Wave generator core for a strain wave gear in a robot joint. Heights run from the motor shaft's end face, positive towards the motor.

- It must spring a thin ball bearing, 35.8 × 48.2 × 7 mm, into an oval with two opposite lobes, each 0.25 mm out. The bearing lies from −6 to +1 mm, and is pressed on from the motor side.
- The shaft has a 20.01 mm journal, a 12 mm bore and six M2 threads in its end at radius 8. A shaft bearing's inner ring, 21.8 mm across, begins at +3 mm. A fixed plate with a 25.2 mm hole lies in front of it, from +1.5 mm.
- A cable tube of 10 mm passes through the middle.
- Screw heads of the gear cup come up to −9.7 mm.
- It turns at 3,000 rpm with up to 2.7 N m, and starts and stops often.
- Oval and shaft seat must share one centre.
- The shop can grind round forms only.
- 2,000 are needed a year.

An oval can't be ground here, so it is finish milled, and the shaft's seat is bored in the same set-up while a stub holds the blank. Both then share one centre. The material is 42CrMo4.

The outline is four arcs, as long as a circle of 35.82 mm. The bearing's ring is therefore bent but hardly stretched, with 0.02 mm of grip. A 37.8 mm lip, 0.6 mm high, stops the bearing at the front.

The seat has 0.01 mm of play on the journal and is held to H6. A 3.7 mm web lies against the shaft's end and takes the six M2 screws, whose heads sink into a recess. A neck reaches back to the shaft bearing's inner ring.

Twelve 4.5 mm holes at radius 13.8 mm take out weight and inertia, which helps frequent starts.

The model, in FreeCAD:

```python
"""Cam. Heights count from the joint's output face, so the motor shaft's end face lies at 26.8; up is towards the motor."""

from math import cos, hypot, radians, sin, sqrt
import FreeCAD as App
import Part
from FreeCAD import Vector

SEAM, LEAD = 0.15, 0.3  # edge breaks at seams, lead-ins at fits
GRIP = 0.02
TRUE = 0.01
BEARING_GRIP = 0.01
THREADS = {1.6: (0.35, 1.25, 1.8), 2: (0.4, 1.6, 2.2), 3: (0.5, 2.5, 3.4), 4: (0.7, 3.3, 4.5)}
MODULE = 0.25
LIFT = MODULE  # how far each lobe pushes the cup out over the balls
GEAR_TOP = 27.8
FLEX_BORE = 35.8
FLEX_W = 7
CAM_Z = GEAR_TOP - FLEX_W
CAM_D = FLEX_BORE + GRIP
CAM_LIP_D, CAM_LIP_BORE, CAM_LIP_H = 37.8, 33.2, 0.6
CAM_RECESS_D, CAM_WEB_Z = 20.6, 23.1
CAM_HOLE_N, CAM_HOLE_R, CAM_HOLE_D = 12, 13.8, 4.5
CAM_SCREW_N = 6
CAM_SCREW_R = 8
FRONT_BEARING, FRONT_Z = (20, 27, 4), 29.8  # F6704
FRONT_JOURNAL = FRONT_BEARING[0] + BEARING_GRIP
SHOULDER = 0.9  # how far a shoulder covers a bearing's ring
SHAFT_BORE = 12
SHAFT_Z = 26.8


def spaced(count, first=0):
    return [first + 360 * k / count for k in range(count)]


def ring_of(r, z, angles):
    """Places on a bolt circle."""
    return [Vector(r * cos(radians(a)), r * sin(radians(a)), z) for a in angles]


def oval(r):
    """The cam's four-arc curve, as long as a circle of radius r, with its lobes on X."""
    shift = 2 * LIFT / (2 - sqrt(2))
    side = (r + LIFT - shift) / sqrt(2)
    x, y = shift + side, side
    arcs = [((x, -y), (r + LIFT, 0), (x, y)), ((x, y), (0, r - LIFT), (-x, y)), ((-x, y), (-r - LIFT, 0), (-x, -y)), ((-x, -y), (0, LIFT - r), (x, -y))]
    return Part.Wire([Part.Arc(*[Vector(px, py, 0) for px, py in arc]).toShape() for arc in arcs])


def cam_section():
    """The round blank, before the oval is cut."""
    seat, lip = (FRONT_JOURNAL + TRUE) / 2, CAM_Z - CAM_LIP_H
    points = [
        (SHAFT_BORE / 2, CAM_WEB_Z), (CAM_RECESS_D / 2, CAM_WEB_Z), (CAM_RECESS_D / 2, CAM_Z), (CAM_LIP_BORE / 2, CAM_Z), (CAM_LIP_BORE / 2, lip),
        (CAM_LIP_D / 2 - SEAM, lip), (CAM_LIP_D / 2, lip + SEAM), (CAM_LIP_D / 2, GEAR_TOP), (seat + SHOULDER, GEAR_TOP), (seat + SHOULDER, FRONT_Z),
        (seat + LEAD, FRONT_Z), (seat, FRONT_Z - LEAD), (seat, SHAFT_Z), (SHAFT_BORE / 2, SHAFT_Z)]
    return Part.Face(Part.makePolygon([Vector(r, 0, z) for r, z in points + points[:1]]))


part = cam_section().revolve(Vector(0, 0, 0), Vector(0, 0, 1), 360)

core = Part.Face(oval(CAM_D / 2)).extrude(Vector(0, 0, FLEX_W))
core.translate(Vector(0, 0, CAM_Z))
part = part.cut(Part.makeCylinder(CAM_LIP_D / 2 + 1, FLEX_W, Vector(0, 0, CAM_Z)).cut(core))

rim = [e for e in part.Edges if all(abs(v.Z - GEAR_TOP) < 0.01 and hypot(v.X, v.Y) > CAM_LIP_BORE / 2 for v in e.Vertexes)]
part = part.makeChamfer(LEAD, rim)

bottom = CAM_Z - CAM_LIP_H
holes = [Part.makeCylinder(CAM_HOLE_D / 2, FRONT_Z - bottom, p) for p in ring_of(CAM_HOLE_R, bottom, spaced(CAM_HOLE_N, 180 / CAM_HOLE_N))]
holes += [Part.makeCylinder(THREADS[2][2] / 2, FRONT_Z - bottom, p) for p in ring_of(CAM_SCREW_R, bottom, spaced(CAM_SCREW_N))]

result = part.cut(holes)
Part.show(result)
```
